This shaft joins a gearmotor to a drive wheel on a wet-floor robot and carries the wheel's load. Taking the frame rail's outer face as zero and outward as positive, the gearmotor's hollow output, 20 mm with a 6 mm keyway, reaches from -46 to -7 mm. Two 6004 bearings with 20 mm bores sit at -4 to 8 and 31 to 43 mm, and a seal for a 25 mm shaft at 44 to 51 mm. The wheel's hub, also 20 mm with a 6 mm keyway, lies from 71 to 93 mm and is clamped from outside by a washer and an M8 screw. The tyre presses with up to 976 N at 68 mm, and the torque is 17 N m, with peaks of 35. The gearmotor must not take any end load. Yearly need: 240.

Bending peaks at the middle of the outer bearing: 976 N × 31 mm = 30 N m, which is 39 MPa in a 20 mm shaft. The peak torque makes about 40 MPa of shear at the key seats, reckoned as a 16.5 mm shaft. Stainless 304 bears both easily and does not rust under the seal.

The shaft is turned from both ends, and its bearing seat is ground to 20.01 mm. A 25 mm collar from 43 to 71 mm does three jobs: it stops the outer bearing, gives the seal its running surface, and stops the hub. A circlip inboard of the inner bearing holds the shaft endwise, so that the gearmotor can float on its key. For that, the length from the shaft's inner end at -45 mm to the circlip's groove is ground to 19.98 to 19.99 mm, which leaves 0.01 to 0.02 mm of play in a gearmotor bore of just 20.00 mm. At the bearing seat's 20.01 mm it would be 0.01 mm too thick to slide.

Two milled seats take 6 x 6 x 18 mm keys. The outer end stops at 92 mm, 1 mm inside the hub's face, so that the washer clamps the hub and not the shaft.

The part in FreeCAD (millimetres):

```python
"""Axle."""

import FreeCAD as App
import Part
from FreeCAD import Vector

UP = Vector(0, 0, 1)
AFT = Vector(1, 0, 0)
PLATE = 5
AXLE_D = 20
KEY_W = 6
KEY_L = 18
KEYWAY_DEPTH = 3.5
BEARING_Z = (-4, 31)
BEARING_W = 12
BEARING_SEAT = 20.01
GEARBOX_SEAT = 19.985  # 19.98 to 19.99, to slide in the gearmotor's bore
HUB_Z = (71, 93)
GEARBOX_W = 40
KEY_Z = (-25, 82)
SEAL = (25, 42, 7)
CIRCLIP_GROOVE = (19, 1.3)


def peg(diameter, z0, z1):
    """A cylinder along z."""
    return Part.makeCylinder(diameter / 2, z1 - z0, Vector(0, 0, z0))


def revolved(profile):
    """A round piece from its half section (radius, z)."""
    points = [Vector(r, 0, z) for r, z in profile]
    face = Part.Face(Part.makePolygon(points + points[:1]))
    return face.revolve(Vector(0, 0, 0), UP, 360)


GEARBOX_BACK = -PLATE - GEARBOX_W - 1
COLLAR_Z = BEARING_Z[1] + BEARING_W
AXLE_Z, END_TAP = (GEARBOX_BACK + 1, HUB_Z[1] - 1), 18


def key_seat(z):
    """A seat in a 20 mm shaft for a key to DIN 6885."""
    x = AXLE_D / 2 - KEYWAY_DEPTH
    r = KEY_W / 2
    low, high = z - KEY_L / 2 + r, z + KEY_L / 2 - r
    a, b = Vector(x, -r, low), Vector(x, r, low)
    c, d = Vector(x, r, high), Vector(x, -r, high)
    slot = Part.Wire([
        Part.Arc(a, Vector(x, 0, low - r), b).toShape(),
        Part.LineSegment(b, c).toShape(),
        Part.Arc(c, Vector(x, 0, high + r), d).toShape(),
        Part.LineSegment(d, a).toShape(),
    ])
    return Part.Face(slot).extrude(AFT * KEY_W)


def end_tap(z):
    """M8 in a shaft's end."""
    return [peg(8, z - END_TAP, z), peg(6.8, z - END_TAP - 4, z)]


def axle_profile(seat):
    """With that diameter under the bearings; the gearbox's thinner seat ends in the circlip's groove."""
    step = BEARING_Z[0] - CIRCLIP_GROOVE[1] / 2
    return [(0, AXLE_Z[0]), (AXLE_D / 2 - 0.6, AXLE_Z[0]), (GEARBOX_SEAT / 2, AXLE_Z[0] + 0.6 + (GEARBOX_SEAT - AXLE_D) / 2), (GEARBOX_SEAT / 2, step), (seat / 2, step), (seat / 2, COLLAR_Z), (SEAL[0] / 2 - 0.5, COLLAR_Z), (SEAL[0] / 2, COLLAR_Z + 1),
            (SEAL[0] / 2, HUB_Z[0] - 0.5), (SEAL[0] / 2 - 0.5, HUB_Z[0]), (AXLE_D / 2, HUB_Z[0]), (AXLE_D / 2, AXLE_Z[1] - 0.6), (AXLE_D / 2 - 0.6, AXLE_Z[1]), (0, AXLE_Z[1])]


axle = revolved(axle_profile(BEARING_SEAT))
for z in KEY_Z:
    axle = axle.cut(key_seat(z))
for hole in end_tap(AXLE_Z[1]):
    axle = axle.cut(hole)
groove_z = (BEARING_Z[0] - CIRCLIP_GROOVE[1], BEARING_Z[0])
groove = peg(2 * AXLE_D, *groove_z).cut(peg(CIRCLIP_GROOVE[0], *groove_z))
axle = axle.cut(groove)

result = axle
Part.show(result)
```
